The base of our delivery robot is a floating bumper in two rings. You have the upper one. Datum: robot axis at floor level, +y forward, mm.

The lower ring ends at z = 165, radius 245. Its upright lip, radius 241.5 to 242.8 and 6 high, must take your ring along sideways. Four rubber mounts, M4, hang down to z = 218 at (±118, ±174). Fixed shells start at z = 240, radius 239; stay 1.5 below them. Your ring carries a 10 mm LED strip at radius 228 and, outside it, light covers standing at z = 222 out to radius 241.5.

It also holds a 12 mm power button, 16 degrees behind +x at z = 202, and a 12 mm charging socket on the +x side at y = -31, z = 203, under a flush 46 × 30 cover. Knocks move it up to 6 mm and put about 75 N through its mounts. 2,000 a year.

A closed ring nearly half a metre across, with a shelf, a lip seat and a pocket, is a moulding at this volume. ABS stands knocks; the outer wall is 3.5 mm.

The lower edge stops at z = 165.8, a 0.8 mm seam above the other ring. Behind it a rebate of 243.7 mm radius leaves the lip 0.9 mm of play, so the rings go together easily and still move as one.

At z = 222 a 4 mm shelf carries the light covers. From its inner side a 3 mm wall rises to z = 238.5 as a backing for the LED strip. Four ears, 3 mm thick, reach in under the rubber mounts.

The charging socket sits at the bottom of a drafted pocket, deep enough for its cover to lie flush. The pocket's housing runs up to the shelf, so the core can be drawn out downward. The holes for button, socket and LED lead are drilled afterwards, square to their own faces.

The part in CadQuery (millimetres):

```python
"""Skirt collar."""

import math
import cadquery as cq

WALL = 3  # wall behind the LED strip, and ears
THIN = 2.5  # walls of the charging socket's pocket
DRAFT = math.tan(math.radians(1))
SKIRT_WALL, BUMP_GAP = 3.5, 1.5  # skirt, collar and light ring are the bumper, and move as one under the shells
BELT_SEAM, BELT_LIP, BELT_PLAY = 0.8, (1.3, 6), 0.9  # the skirt's lip stands in a rebate of the collar
BELT_Z, BASE_R = 165, 245  # widest line; the skirt is parted from its collar here
COLLAR_Z, COLLAR_R = 222, 241.5  # lower edge of the light ring
RING_Z = 240
RING_TOP = RING_Z - BUMP_GAP  # upper edge of the light ring
PANEL_HOLE = 12.2
BUTTON_Z, BUTTON_ANGLE = 202, -16  # power button in the collar
CHARGE_COVER, CHARGE_Y, CHARGE_Z = (46, 30), -31, 203  # cover beside it
CHARGE_X = 232
DECK_Z = 243
LED_R = 228  # wall that the LED strip is stuck to
CLEAR = {3: 3.4, 4: 4.5, 5: 5.5, 6: 6.6}  # clearance holes


def both(*points):
    """Each point and its mirror image across the robot's middle."""
    return [(side * p[0], *p[1:]) for p in points for side in (-1, 1)]


def four(x, y):
    return both((x, -y), (x, y))


MOUNT_H = 25
COLLAR_MOUNTS, COLLAR_SEAT = four(118, 174), DECK_Z - MOUNT_H


def pin(d, z, length, taper=DRAFT):
    """A drafted boss or core pin, d across at its start and growing from there."""
    return cq.Solid.makeCone(d / 2, d / 2 + taper * length, length, cq.Vector(0, 0, z), cq.Vector(0, 0, 1))


def collar_body(inset=0.0, top=COLLAR_Z):
    """The bumper's upper ring, up to the shelf for the diffusers."""
    knee, low = (BASE_R - inset - 20 * DRAFT, BELT_Z + 20), BELT_Z + BELT_SEAM
    rim = (COLLAR_R - 0.85 * inset, top)
    # the arc leaves the knee along the draft
    tangent = math.atan2(1, -DRAFT)
    chord = math.atan2(rim[1] - knee[1], rim[0] - knee[0])
    reach = math.dist(knee, rim) / 2 / math.cos((chord - tangent) / 2)
    way = (chord + tangent) / 2
    middle = (knee[0] + reach * math.cos(way), knee[1] + reach * math.sin(way))
    return (
        cq.Workplane("XZ")
        .moveTo(0, low)
        .lineTo(BASE_R - inset, low)
        .lineTo(*knee)
        .threePointArc(middle, rim)
        .lineTo(0, top)
        .close()
        .revolve(360, (0, 0, 0), (0, 1, 0))
    )


def collar_rebate():
    return pin(2 * (BASE_R - SKIRT_WALL + BELT_LIP[0] + BELT_PLAY), BELT_Z + BELT_SEAM, BELT_LIP[1], -DRAFT)


CHARGE = cq.Plane(origin=(CHARGE_X, CHARGE_Y, CHARGE_Z), xDir=(0, 1, 0), normal=(1, 0, 0))


def charge_pocket():
    """From the pocket's floor out through the collar."""
    outline = cq.Sketch().rect(*CHARGE_COVER).vertices().fillet(3).reset()
    return cq.Workplane(CHARGE).placeSketch(outline).extrude(16, taper=-1)


def charge_housing():
    """The pocket's walls inside the collar; they run up to the shelf, so that the core can leave."""
    low = CHARGE_Z - CHARGE_COVER[1] / 2 - THIN
    return (
        cq.Workplane("XY", origin=(CHARGE_X - THIN + 10, CHARGE_Y, low))
        .rect(20, CHARGE_COVER[0] + 2 * THIN)
        .extrude(COLLAR_SEAT + 1 - low, taper=-0.5)
    )


def facing_out(angle, r, z, tilt):
    """A plane on the collar, turned about the robot's axis and tipped outwards."""
    return cq.Plane(
        cq.Location((0, 0, 0), (0, 0, 1), angle)
        * cq.Location((r, 0, z))
        * cq.Location((0, 0, 0), (0, 1, 0), tilt)
    )


BUTTON = facing_out(BUTTON_ANGLE, 243.9, BUTTON_Z, 85.5)  # square to the collar
LED_LEAD = facing_out(BUTTON_ANGLE - 6, LED_R, COLLAR_Z + 7, 90)
drilled = True

collar = (
    collar_body()
    .union(pin(2 * LED_R, COLLAR_Z, RING_TOP - COLLAR_Z, -0.6 * DRAFT))  # wall for the LED strip
    .cut(pin(2 * (LED_R - WALL), COLLAR_SEAT, MOUNT_H, 0.6 * DRAFT))
    .cut(collar_body(SKIRT_WALL, COLLAR_SEAT).cut(charge_housing()))
    .cut(collar_rebate())
    .cut(charge_pocket())
)

# ears under the rubber mounts
ear = (
    cq.Sketch()
    .push([(5, 0)])
    .rect(28, 24)
    .reset()
    .vertices()
    .fillet(3)
    .reset()
    .circle(CLEAR[4] / 2, mode="s")
)
for x, y in COLLAR_MOUNTS:
    seat = cq.Plane(origin=(x, y, COLLAR_SEAT), xDir=(x, y, 0), normal=(0, 0, 1))
    collar = collar.union(cq.Workplane(seat).placeSketch(ear).extrude(-WALL))

if drilled:  # for the 12 mm power button and charging socket
    for face in (BUTTON, CHARGE):
        collar = collar.cut(cq.Workplane(face).workplane(offset=2).circle(PANEL_HOLE / 2).extrude(-10))
    collar = collar.cut(cq.Workplane(LED_LEAD).circle(8 / 2).extrude(-6))  # the strip's lead

result = collar
```
